We need a lid for the open long side of a UPS battery cartridge, a steel tray with eight blocks; 9,600 a year.

Inside, the tray measures 579.6 mm long and 155.6 mm high, with 1.2 mm walls. Each end wall has two 3.3 mm holes, 11.5 mm in from the open edge, 25 and 133 mm above the tray's underside. The lid must lie flush with the open edge.

Measured inward from that edge, the blocks' live tabs begin at 6.9 mm and the blocks themselves at 11.8 mm. The first block stands 6.3 mm from the front wall. An insulating liner and a spacer will be glued to the lid's inside.

The cartridge may weigh 25 kg, which leaves 1.2 kg for the lid. If someone holds it lid down, 21.2 kg of blocks press on the lid: 208 N. No finger may get in.

The lid may weigh 1.2 kg, and that sets its thickness. In 1.2 mm galvanised steel it comes to about 1.0 kg; 2 mm sheet would make it 1.7 kg. At 9,600 a year a die pays: one stroke blanks it and pierces its holes, and then it is folded.

It is a shallow pan that drops into the tray, flush with the edge, with 0.2 mm of play above, below and at each end. So it is 579.2 mm long: at 579.6 mm, like the tray's inside, it would have no play lengthwise, and folding varies by a few tenths. The rivets draw the walls against it. Its face has no openings, so no finger gets in.

The end flanges are 18 mm deep to take the rivet holes 11.5 mm in. The front one fits in the 6.3 mm ahead of the first block. Held lid down, the cartridge loads the four 3.2 mm rivets with 208 / 4 = 52 N each.

The long lips stiffen the edges between the rivets. They are only 9 mm deep and so end 2.8 mm short of the blocks.

Plain lips are too weak for the cartridge held lid down. Between its end rivets the lid is then a beam with a moment of 208 x 580 / 8 = 15,100 N mm. With plain lips its section modulus at their edges is only 58 mm³, so they bear 260 N/mm² and the middle sags 5 mm. Plain galvanised sheet such as DX51D is not sure to stand that. So each long lip has a hem, 5 mm of sheet folded flat against its inside, and the sheet is S250GD, with a yield of 250 N/mm². That gives 98 mm³, about 155 N/mm² and a sag of 3 mm, and adds 0.05 kg. A 6 mm hem would be in the way of the punch that folds the lip. This grade can crack in so tight a fold, so a trial hem must be examined before the lids are made.

The model, in build123d:

```python
"""Cartridge lid, as it sits in the tray. Origin: the middle of the tray's lower front edge.
x points to the open side, whose edge is at x = 53.5; y points to the rear, z up.
Sheet: galvanised S250GD, for its yield."""

from build123d import *

CORNER_GAP = 0.5  # between the flanges of a folded corner
SMALL_RIVET_HOLE = 3.3
CART_W = 107
CART_L = 582
CART_H = 158
CART_T = 1.2
LID_LIPS = (18, 9)
LID_PLAY = 0.2  # between the lid's edges and the tray's walls
LIP_INSET = 10  # how far the long lips end short of the corners
LID_HEM = 5  # folded flat against the inside of each long lip
LID_RIVETS = [(42, 25), (42, 133)]
UP = (Align.CENTER, Align.CENTER, Align.MIN)
CUT = Mode.SUBTRACT
REAR = (0, 1, 0)


def drill(spots, way, d, deep):
    with Locations(*[Plane(spot, z_dir=way) for spot in spots]):
        Cylinder(d / 2, deep, align=UP, mode=CUT)


def flange(edge, out, up, t, high, length, wings=0, inner=1):
    """A square flange. edge: the middle of its outer corner; wings: how far its straight part outruns the bend at each end."""
    plane, outer = Plane(edge, x_dir=out, z_dir=Vector(out).cross(Vector(up))), (inner + 1) * t
    with BuildSketch(plane) as bend:
        with Locations((-outer, outer)):
            Circle(outer)
            Circle(inner * t, mode=CUT)
            Rectangle(outer, outer, align=(Align.MIN, Align.MAX), mode=Mode.INTERSECT)
    with BuildSketch(plane) as leg:
        with Locations((0, outer)):
            Rectangle(t, high - outer, align=(Align.MAX, Align.MIN))
    for outline, long in ((bend.sketch, length), (leg.sketch, length + 2 * wings)):
        extrude(outline.moved(Location(plane.z_dir * -long / 2)), long, dir=plane.z_dir)


def pan(plane, us, vs, t, lips, way=1, inset=0):
    """A sheet with its outer face on the plane, and flanges of the heights lips at us[0], us[1], vs[0], vs[1] (0: none).
    way: the side of the plane that it lies on; inset: how far the last two flanges end short of the corners."""
    up = plane.z_dir * way
    u0, u1, v0, v1 = (end + side * 2 * t * bool(lip) for end, side, lip in zip((*us, *vs), (1, -1, 1, -1), lips))
    u, v = (u0 + u1) / 2, (v0 + v1) / 2
    with BuildSketch(plane) as web:
        with Locations((u, v)):
            Rectangle(u1 - u0, v1 - v0)
    extrude(web.sketch, t, dir=up)
    shut = all(lips) and not inset
    for end, side, lip in zip(us, (-1, 1), lips[:2]):
        if lip:
            flange(plane.from_local_coords((end, v)), plane.x_dir * side, up, t, lip, v1 - v0, 2 * t * shut)
    for end, side, lip in zip(vs, (-1, 1), lips[2:]):
        if lip:
            length = us[1] - us[0] - 2 * inset if inset else u1 - u0
            flange(plane.from_local_coords((u, end)), plane.y_dir * side, up, t, lip, length, (t - CORNER_GAP) * shut)


ends, sides = LID_LIPS
rim, leg = CART_T + LID_PLAY, sides - CART_T  # the hem's round edge makes up the rest of a long lip
with BuildPart() as lid:
    pan(Plane.YZ.offset(CART_W / 2), (rim, CART_L - rim), (rim, CART_H - rim), CART_T, (ends, ends, leg, leg), way=-1, inset=LIP_INSET)
    with BuildSketch(Plane((CART_W / 2 - leg, CART_L / 2, CART_H / 2), x_dir=(1, 0, 0), z_dir=(0, -1, 0))):  # hems, drawn as one with their lips
        with Locations((0, rim + CART_T - CART_H / 2)):
            Circle(CART_T)
            Rectangle(2 * CART_T, 3 * CART_T, align=(Align.MAX, Align.CENTER), mode=Mode.INTERSECT)
            Rectangle(LID_HEM - CART_T, CART_T, align=(Align.MIN, Align.MIN))
        mirror(about=Plane.XZ)
    extrude(amount=CART_L / 2 - rim - LIP_INSET, both=True)
    drill([(x, 0, z) for x, z in LID_RIVETS], REAR, SMALL_RIVET_HOLE, CART_L)

result = lid.part
```
